Needed: the moving rail of a lid hinge, 40,000 a year, two per generator. The lid swings on a link while the rail slides over a fixed pin.

Positions with the lid shut, in mm from the pin's centre, x rearward and z up:

- The 8 mm pin travels straight in the rail from (0, 0) to (-211, -54), where it stops the lid.
- The link's pivot screw, M6 with a nut behind, sits at (-372, -19).
- Measured from the lid rib's flat face, the pin's running length spans 23.5 to 33.5 mm, and its 13 mm head lies nearer the rib. The link's near face is at 30 mm. The 13 mm head of the link's other pivot screw, which is fixed at (-142, -43), spans 26.5 to 29.5 mm.
- The rib takes 6.3 mm tapping screws at z = -3: x = -296 and -146 at one end of the lid, x = -270 and -120 at the other, where everything is mirrored. They are driven from the link's side.
- The lid's skin is 25 mm above the pin, and higher further forward.
- Load on the pin: up to 500 N, when someone leans on the shut lid above it. Outdoor air, no regular greasing.

The rail has to touch the rib on one side and offer a thin running edge to the pin 24 to 26 mm away. A channel 26 mm wide in 2 mm galvanised steel does that: one cheek lies on the rib, the other runs on the pin with the pin's head behind it, and the link clears it by 4 mm. The head of the link's fixed pivot screw clears it by only 0.5 mm. Half a degree of error in the bend uses that up, 57 mm below the rail's top, so the drawing must keep the cheek's outside within 26.4 mm of the rib there. The pin's head leaves the cheek only 0.5 mm the other way, so its inside must also stay at least 23.6 mm from the rib all along the slot, whose low end is 68 mm below the rail's top.

The slot is 8.3 mm wide for the 8 mm pin. At 500 N the bearing pressure is 500 / (8 × 2) = 31 MPa, low for a lid that opens a few times a year. The cheek's lower edge follows the slot and leaves nearly 5 mm of metal under it.

The rib's screws sit inside the channel, so each 7 mm clearance hole has a 16 mm hole opposite for the socket. I pierce both screw patterns, one for each hand, and put slot and pivot hole through both cheeks. One stamping then fits both ends of the lid. It is pierced and folded in a progressive die.

The model, in FreeCAD:

```python
"""Hinge rail, in the generator's coordinates: x rearward, z up, with the pin's centre at x = 296, z = 757 when the lid is shut. y = 0 is midway between the cheeks."""

import math
import FreeCAD as App
import Part
from FreeCAD import Vector

RIM_Z = 726
LINK_HEAD = (-76, 738)
GUIDE_PIN = (296, 757)
GUIDE_END = (85, 703)
RAIL_W, RAIL_T, RAIL_TOP, RAIL_X = 26, 2, 771, (-100, 310)
PIVOT_D = 8
RAIL_SCREWS = ([(0, 754), (150, 754)], [(26, 754), (176, 754)])  # for one end of the lid, and for the other
CLEAR = 7


def outline(points, radii):
    """A face with lines through the points, and an arc of each radius in its corner."""
    edges, stops = [], []
    for k, (here, radius) in enumerate(zip(points, radii)):
        if not radius:
            stops.append((here, here))
            continue
        back, on = (points[k - 1] - here).normalize(), (points[(k + 1) % len(points)] - here).normalize()
        half = back.getAngle(on) / 2
        reach = radius / math.tan(half)
        stops.append((here + back * reach, here + (back + on).normalize() * (radius / math.sin(half) - radius), here + on * reach))
    for k, stop in enumerate(stops):
        if len(stop) == 3:
            edges.append(Part.Arc(*stop).toShape())
        following = stops[(k + 1) % len(stops)][0]
        if (following - stop[-1]).Length > 1e-6:
            edges.append(Part.LineSegment(stop[-1], following).toShape())
    return Part.Face(Part.Wire(edges))


def slot(width, a, b):
    """A slot between the centres of its round ends."""
    r = width / 2
    along = (b - a).normalize()
    side = Vector(-along.z, 0, along.x) * r
    return Part.Face(Part.Wire([
        Part.LineSegment(a + side, b + side).toShape(),
        Part.Arc(b + side, b + along * r, b - side).toShape(),
        Part.LineSegment(b - side, a - side).toShape(),
        Part.Arc(a - side, a - along * r, a + side).toShape(),
    ]))


half = RAIL_W / 2
inner = half - RAIL_T
across = Vector(0, 2 * RAIL_W, 0)

# (y, z, corner radius) of the bent sheet; the inside radius is one thickness
section = [(half, 690, 0), (half, RAIL_TOP, 2 * RAIL_T), (-half, RAIL_TOP, 2 * RAIL_T), (-half, 690, 0),
           (-inner, 690, 0), (-inner, RAIL_TOP - RAIL_T, RAIL_T), (inner, RAIL_TOP - RAIL_T, RAIL_T), (inner, 690, 0)]
# (x, z, corner radius)
cheek = [(LINK_HEAD[0] - 20, RAIL_TOP + 1, 0), (LINK_HEAD[0] - 20, RIM_Z, 6), (20, RIM_Z, 40), (GUIDE_END[0] - 3, GUIDE_END[1] - 10, 12),
         (GUIDE_PIN[0] + 10, GUIDE_PIN[1] - 6.5, 4), (GUIDE_PIN[0] + 10, RAIL_TOP + 1, 0)]

rail = outline([Vector(RAIL_X[0], y, z) for y, z, r in section], [r for y, z, r in section])
rail = rail.extrude(Vector(RAIL_X[1] - RAIL_X[0], 0, 0))
profile = outline([Vector(x, -RAIL_W, z) for x, z, r in cheek], [r for x, z, r in cheek])
rail = rail.common(profile.extrude(across))

guide = slot(PIVOT_D + 0.3, Vector(GUIDE_PIN[0], -RAIL_W, GUIDE_PIN[1]), Vector(GUIDE_END[0], -RAIL_W, GUIDE_END[1]))
cuts = [guide.extrude(across),
        Part.makeCylinder(6.2 / 2, 2 * RAIL_W, Vector(LINK_HEAD[0], -RAIL_W, LINK_HEAD[1]), Vector(0, 1, 0))]
for screws, inboard in zip(RAIL_SCREWS, (1, -1)):  # the socket passes through the cheek away from the rib
    for x, z in screws:
        cuts.append(Part.makeCylinder(CLEAR / 2, RAIL_W, Vector(x, 0, z), Vector(0, -inboard, 0)))
        cuts.append(Part.makeCylinder(16 / 2, RAIL_W, Vector(x, 0, z), Vector(0, inboard, 0)))

result = rail.cut(cuts)
Part.show(result)
```
